Each corner of our small drone hangs on two M3 bolts, and the joint is all plastic. I need a piece round each bolt that locates the joint and keeps the bolt tight for years.

The bolt crosses a fork of two plastic cheeks with a 5.2 mm tongue between them. From the seat of its head to the seat of its nut is 11.2 mm with the fork open, and 10.6 once the bolt has drawn it shut. Head and nut are 5.5 mm across. We can ream one straight hole through cheeks and tongue together, up to 4.5 mm.

A hard landing puts 470 N across the bolt at the tongue, and the plastic there should see no more than 25 MPa. The bolt is tightened to 0.3 N m beyond what its lock nut takes to run. It is used outdoors; 160 a year.

Plastic creeps under a tight bolt, so the preload should end up in metal. I use a tube 10.5 mm long. That is 0.1 less than the closed joint: the bolt first shuts the fork, nips the plastic by 0.1 mm, and then pulls up on the tube.

At 0.3 N m the bolt pulls about 0.3 / (0.2 x 0.003) = 500 N. A tube of 4 mm outside and 3.2 inside has 4.5 mm² of section, so it carries 110 MPa, which 304 stainless stands without yielding. It doesn't rust outdoors either.

The 4 mm outside also spreads the landing load: 470 / (4 x 5.2) = 23 MPa in the tongue, where a bare 3 mm bolt would give 30.

It is parted from drawn tube and faced to length, since both ends bear. A 0.15 mm chamfer on one outer edge leads it into the reamed hole.

The part in FreeCAD (millimetres):

```python
"""Arm sleeve."""

import FreeCAD as App
import Part
from FreeCAD import Vector

POCKET_DEPTH = 2.4
ARM_T = 16
TAKE_UP = 0.6  # the bolt closes the fork by so much
ARM_GRIP = ARM_T / 2 - POCKET_DEPTH
ARM_SLEEVE_D, ARM_SLEEVE_BORE, ARM_SLEEVE_L, ARM_SLEEVE_EDGE = 4, 3.2, 2 * ARM_GRIP - TAKE_UP - 0.1, 0.15


def ring(outside, bore, height):
    """A washer, spacer or bearing ring that stands on z = 0."""
    return Part.makeCylinder(outside / 2, height).cut(Part.makeCylinder(bore / 2, height))


sleeve = ring(ARM_SLEEVE_D, ARM_SLEEVE_BORE, ARM_SLEEVE_L)
top_edge = [
    e
    for e in sleeve.Edges
    if isinstance(e.Curve, Part.Circle)
    and abs(e.Curve.Radius - ARM_SLEEVE_D / 2) < 1e-6
    and abs(e.Curve.Center.z - ARM_SLEEVE_L) < 1e-6
]
sleeve = sleeve.makeChamfer(ARM_SLEEVE_EDGE, top_edge)

result = sleeve
Part.show(result)
```
